Two of these hang under a simulator's seat plate and grip a 100 × 50 mm pedal beam between them; 400 are needed a year. Datum is the centre of the 48 mm front frame tube, x rearward, z up. The seat plate's underside is at z = 24. Below it an 80 × 30 mm box tube crosses at x = 210, and a 40 mm square one has its front face at x = 400. The beam's centre is at z = −121, or 42 mm higher for tall pedals. It has M8 cross holes every 59 mm, the rearmost normally at x = 283, and must shift 118 mm forward. It is held by two bolts 118 mm apart, which load each side with 4.2 kN down at the front one and 3.7 kN up at the rear one.

The load lies in the plane of the part, so a flat plate does the job: 4.76 mm S235, laser-cut and welded to the seat plate and the three tubes. An M8 bolt at 4.2 kN bears on it with 4,200 / (8 × 4.76) = 110 MPa.

The front end cups the lower rear quarter of the 48 mm tube, the top edge meets the seat plate, and the rear edge butts against the 40 mm tube. A notch 80.8 mm wide and 30 mm deep lets the box tube run through in one piece, with 0.4 mm to spare on each side.

Two rows of five 9 mm holes, 59 mm apart, give the forward shift. The rows are 42 mm apart for the two heights. A 100 × 44 mm window lies above them, toward the rear.

The model, in OpenSCAD:

```openscad
// Beam cheek. Hangs from the seat plate between the 48 mm front tube (the sill) and the 40 mm square tube; two rows of holes set the pedals' height.
//
// Drawn flat in the simulator's own coordinates: x is rearward, y is up, and the front tube's centre lies at (-395.3, 555).

$fn = 96;

PLATE = 4.76;
GAP = 0.2;  // the notch leaves twice this on each side of the box tube
CLEAR_8 = 9;
TUBE_D = 48;
SILL_END = [420, 214, 555];
SEAT_Z = SILL_END[2] + TUBE_D / 2;
CROSS = 40;
MIDDLE_CROSS_X = 25;
FRONT_CROSS_X = -185;  // the middle of the 80 x 30 box tube, whose size is WHEEL_BAR
BEAM = [100, 50];
BEAM_Z = 434;
BEAM_ENDS = [-1010, -45];
BEAM_PITCH = 59;
BEAM_HOLES = [for (k = [0:4]) -112 - BEAM_PITCH * k];
CHEEK_FRONT = -360;
CHEEK_ROW = 476;
CHEEK_WINDOW = [100, 44];
CHEEK_WINDOW_AT = [-85, 528];
WHEEL_BAR = [80, 30];
WHEEL_BAR_WALL = 2;

SILL_OUT = SILL_END * [cos(60), sin(60), 0];

low = BEAM_Z - BEAM[1] / 2;
rear = MIDDLE_CROSS_X - CROSS / 2;
sill = [-SILL_OUT, SILL_END[2]];

module rounded_rectangle(size, r) {
    offset(r = r)
        square([size[0] - 2 * r, size[1] - 2 * r], center = true);
}

module slot(size) {
    hull()
        for (side = [-1, 1])
            translate([side * (size[0] - size[1]) / 2, 0])
                circle(d = size[1]);
}

module cheek() {
    linear_extrude(height = PLATE)
        difference() {
            polygon([
                [CHEEK_FRONT, low],
                [BEAM_ENDS[1], low],
                [rear, SEAT_Z - CROSS],
                [rear, SEAT_Z],
                [sill[0] + TUBE_D / 2 + 6, SEAT_Z],
                [sill[0] + TUBE_D / 2, SEAT_Z - 6],
                [sill[0] + TUBE_D / 2, sill[1]],
                sill,
                [sill[0], sill[1] - 40],
                [CHEEK_FRONT, CHEEK_ROW + 13]
            ]);
            translate(sill)
                circle(d = TUBE_D);
            translate([FRONT_CROSS_X, SEAT_Z])
                rounded_rectangle([WHEEL_BAR[0] + 4 * GAP, 2 * WHEEL_BAR[1]], 2 * WHEEL_BAR_WALL);
            translate(CHEEK_WINDOW_AT)
                slot(CHEEK_WINDOW);
            for (x = BEAM_HOLES, z = [BEAM_Z, CHEEK_ROW])
                translate([x, z])
                    circle(d = CLEAR_8);
        }
}

cheek();
```
